Electronics for an underwater vehicle need a dry tube, good for 80 m. The lids are already drawn.

- Each lid has a spigot of 249.85 mm, 36 mm long, with two 5 mm O-rings in grooves of 242 mm diameter, 10 and 24 mm from its face. Eight M8 screws on a 270 mm circle hold it, and it may need jacking off.
- Inside, a tray with its end disc takes 696 mm between the lid faces. The disc is 210 mm across.
- Outside, the tube lies in saddles and U-bolts made for 290 mm.

The power supply inside is rated at 500 W and must shed its heat to the water. Fitters will open the tube on site. Two a year.

Depth is not what sizes this tube. At 80 m the water presses with 0.8 MPa, and a 20 mm wall sees only 0.8 × 145 / 20 = 6 MPa. The lid screws decide. On their 270 mm circle, M8 threads need metal on both sides, and between the 250 mm seat and the 290 mm outside they have 6 mm each way.

It is thick 6061-T6 tube, sawn to 700 mm, which leaves 4 mm beyond the tray. Aluminium carries the heat out, and anodising protects it.

Only the ends are bored to 250 mm, 45 mm deep, which squeezes the O-rings from 5 to 4 mm. The rest stays at 246 mm, so the fine finish is needed only where it seals. A slim lead-in, 1.5 mm over 4 mm, eases the rings in without cutting them. The threads are blind, so no screw opens a way for water.

The model, in build123d:

```python
"""Pressure housing."""

from math import cos, radians, sin, tan
from build123d import *

VESSEL_D = 290
HOUSING_L = 700
HOUSING_WALL = 22
HOUSING_BORE = 250
HOUSING_SEAT = 45
LID_PCD = 270
LID_SCREWS = 8
PITCH = {4: 0.7, 6: 1, 8: 1.25, 10: 1.5, 12: 1.75, 16: 2, 20: 2.5, 24: 3}
Z = Vector(0, 0, 1)
ON_FLOOR = (Align.CENTER, Align.CENTER, Align.MIN)
BOTH = (-1, 1)


def polar_point(radius, angle, centre=(0, 0)):
    return centre[0] + radius * cos(radians(angle)), centre[1] + radius * sin(radians(angle))


def circle_of_holes(diameter, count, start=None):
    return [polar_point(diameter / 2, (180 / count if start is None else start) + k * 360 / count) for k in range(count)]


def bore(diameter, start, way, depth):
    with Locations(Plane(start, z_dir=way)):
        Cylinder(diameter / 2, depth, align=ON_FLOOR, mode=Mode.SUBTRACT)


def blind_hole(diameter, start, way, depth):
    bore(diameter, start, way, depth)
    with Locations(Plane(Vector(start) + Vector(way) * depth, z_dir=way)):
        Cone(diameter / 2, 0, diameter / 2 / tan(radians(59)), align=ON_FLOOR, mode=Mode.SUBTRACT)


def blind_thread(d, start, way, depth, spare=3):
    """A tapped hole, with its core drilled some pitches deeper."""
    bore(d, start, way, depth)
    blind_hole(d - PITCH[d], start, way, depth + spare * PITCH[d])


def turned(*points):
    """A half section, as (radius, z), to be revolved about z."""
    return Plane.XZ * Face(Wire.make_polygon(points))


LID_HOLES = circle_of_holes(LID_PCD, LID_SCREWS)

half, inner, seat = HOUSING_L / 2, VESSEL_D / 2 - HOUSING_WALL, HOUSING_BORE / 2
end = [(inner, half - HOUSING_SEAT), (seat, half - HOUSING_SEAT), (seat, half - 4), (seat + 1.5, half), (VESSEL_D / 2, half)]
with BuildPart() as housing:
    revolve(turned(*end, *[(r, -z) for r, z in reversed(end)]), Axis.Z)
    for e in BOTH:
        for x, y in LID_HOLES:
            blind_thread(8, (x, y, e * half), -Z * e, 20)

result = housing.part
```
